- 600 a year, four on each pedestrian-led crane.
- Job: join a wheel's rim to its hub. The same piece serves driven front wheels and free rear wheels.
- Rim: a plain steel ring with a 257 mm bore, concentric with the axle.
- Hub: a flat flange 118 mm across, a 59.7 mm spigot in the centre, and four M12 threads on a 90 mm circle.
- Loads: up to 19 kN radially when a rear wheel drops off a sill, and 250 N m of drive torque on a front wheel.
- Wheels come off for tyre changes and must go back centred.
- Wet floors and site dirt.

A flat disc does this job, and a laser cuts its outline and every hole in one go, true to each other. I use 10 mm S355. It is welded into the rim and powder-coated with it, but the centre hole and both faces out to 120 mm across are masked. Powder there would creep under the bolts, which stretch only some 0.05 mm over so short a grip, and they would work loose. Wax over the bare steel, once the wheel is bolted on, keeps the wet off.

The outside is 256.6 mm, which leaves 0.4 mm in the rim's bore: loose enough to drop in, close enough to sit central for welding.

The 60 mm centre hole fits over the hub's spigot, so the spigot centres the wheel and can carry the sill blow. 19 kN on 60 × 10 mm is 32 MPa. The four bolt holes are 13.5 mm, with clearance, so the bolts only clamp.

Six 11 mm holes stand on a 200 mm circle, outside the hub's flange. The disc has no front or back, so one piece fits all four wheels.

The model, in CadQuery:

```python
"""Wheel disc."""

import cadquery as cq

CLEAR = {3: 3.4, 4: 4.5, 5: 5.5, 6: 6.6, 8: 9, 10: 11, 12: 13.5, 16: 17.5, 20: 22}
CUT_PLAY = 0.4
RIM_BORE = 257
DISC_T = 10
PILOT = 60
BOLT_CIRCLE = 90

disc = (
    cq.Workplane("XY")
    .circle((RIM_BORE - CUT_PLAY) / 2)
    .extrude(DISC_T)
)

holes = (
    cq.Workplane("XY")
    .circle(PILOT / 2)
    .extrude(DISC_T)
    .polarArray(BOLT_CIRCLE / 2, 45, 360, 4)
    .circle(CLEAR[12] / 2)
    .extrude(DISC_T)
    .polarArray(100, 30, 360, 6)
    .circle(11 / 2)
    .extrude(DISC_T)
)

result = disc.cut(holes)
```
